This panel carries the controls and outputs of a 300 V bench supply, 2,000 a year, and must be earthed; its edges sit in 3 mm grooves whose bottoms are 294 mm apart across and 130 apart in height; in the upper and lower grooves, pairs of plastic crush ribs with 1.81 mm between them grip the sheet. From its centre it holds a 105 × 29 window at (8, 28); a display on four M3 points 115 × 37 apart round the same centre; a control board on six M3 points, three by two at 58 and 44, round (8, −28); four 6.8 mm key buttons at y −38, 26.5 apart round x 8; eight M12 sockets with flats at x −116 and −97, y −38 to 28 in steps of 22; a snap-in switch needing 22.2 × 30.2 at (113, −31.5); and an M5 earth stud near (112, 20). An adhesive film covers the face, plugs push with up to 20 N, and a hand may lean on it with 150 N.

Earthing calls for metal, and the many odd openings in a flat sheet suit a laser, which needs no tool at 2,000 a year. I choose 5052 aluminium, 1.9 mm thick. As an unpierced sheet held at its edges, it would give about 1 mm under the 150 N hand; the openings add some, so that needs a trial.

The outline is 293 × 129.6 mm with 2 mm corners, leaving 0.5 mm play at each side and 0.2 above and below. The face stays uncoated, since the film hides it and the earth stud needs bare metal.

Ten 4.2 mm holes take pressed-in standoffs, so no screw heads lift the film. The socket holes are 12.2 mm with a flat 5.4 from the centre, which stops the sockets turning when their nuts are tightened. Key holes are 10 mm, to clear the buttons by 1.6 all round. The window's opening has 0.25 mm play on each side.

The model, in OpenSCAD:

```openscad
// Front plate.

$fn = 96;

PLATE = [293, 129.6];  // edges in the grooves
PLATE_R = 2;
PLATE_T = 1.9;
LCD_AT = [8, 28];
LCD_GRID = [115, 37, 2, 2];  // pitch in x and y, count in x and y
WINDOW = [105, 29];
WINDOW_R = 1;
KEY_PITCH = 26.5;
KEY_Z = -38;
KEY_HOLE = 10;
// 4 mm safety sockets
SOCKET_AT = [-106.5, -5];
SOCKET_PAIR = 19.05;
SOCKET_ROW = 22;
SOCKET_HOLE = 12.2;
SOCKET_FLAT = 5.4;
ROCKER_AT = [113, -31.5];
ROCKER_CUT = [22.2, 30.2];
BOND_AT = [112, 20];
STUD_HOLE = 5;
CLINCH_HOLE = 4.2;
CONTROL_AT = [LCD_AT[0], -28];
CONTROL_GRID = [58, 44, 3, 2];

function grid(at, pattern) = [
    for (i = [0 : pattern[2] - 1], j = [0 : pattern[3] - 1])
        at + [(i - (pattern[2] - 1) / 2) * pattern[0],
              (j - (pattern[3] - 1) / 2) * pattern[1]]
];

KEYS = grid([LCD_AT[0], KEY_Z], [KEY_PITCH, 0, 4, 1]);
SOCKETS = grid(SOCKET_AT, [SOCKET_PAIR, SOCKET_ROW, 2, 4]);
LCD_HOLES = grid(LCD_AT, LCD_GRID);
CONTROL_HOLES = grid(CONTROL_AT, CONTROL_GRID);

module rounded_rectangle(size, r) {
    offset(r = r)
        square(size - [2 * r, 2 * r], center = true);
}

// A socket's hole.
module keyed() {
    difference() {
        circle(d = SOCKET_HOLE);
        translate([-SOCKET_HOLE / 2, SOCKET_FLAT])
            square(SOCKET_HOLE);
    }
}

module holes(places, d) {
    for (p = places)
        translate(p)
            circle(d = d);
}

module plate() {
    linear_extrude(height = PLATE_T)
        difference() {
            rounded_rectangle(PLATE, PLATE_R);
            translate(LCD_AT)
                rounded_rectangle(WINDOW + [0.5, 0.5], WINDOW_R);
            translate(ROCKER_AT)
                square(ROCKER_CUT, center = true);
            for (p = SOCKETS)
                translate(p)
                    keyed();
            holes(KEYS, KEY_HOLE);
            holes(concat(LCD_HOLES, CONTROL_HOLES), CLINCH_HOLE);
            holes([BOND_AT], STUD_HOLE);
        }
}

plate();
```
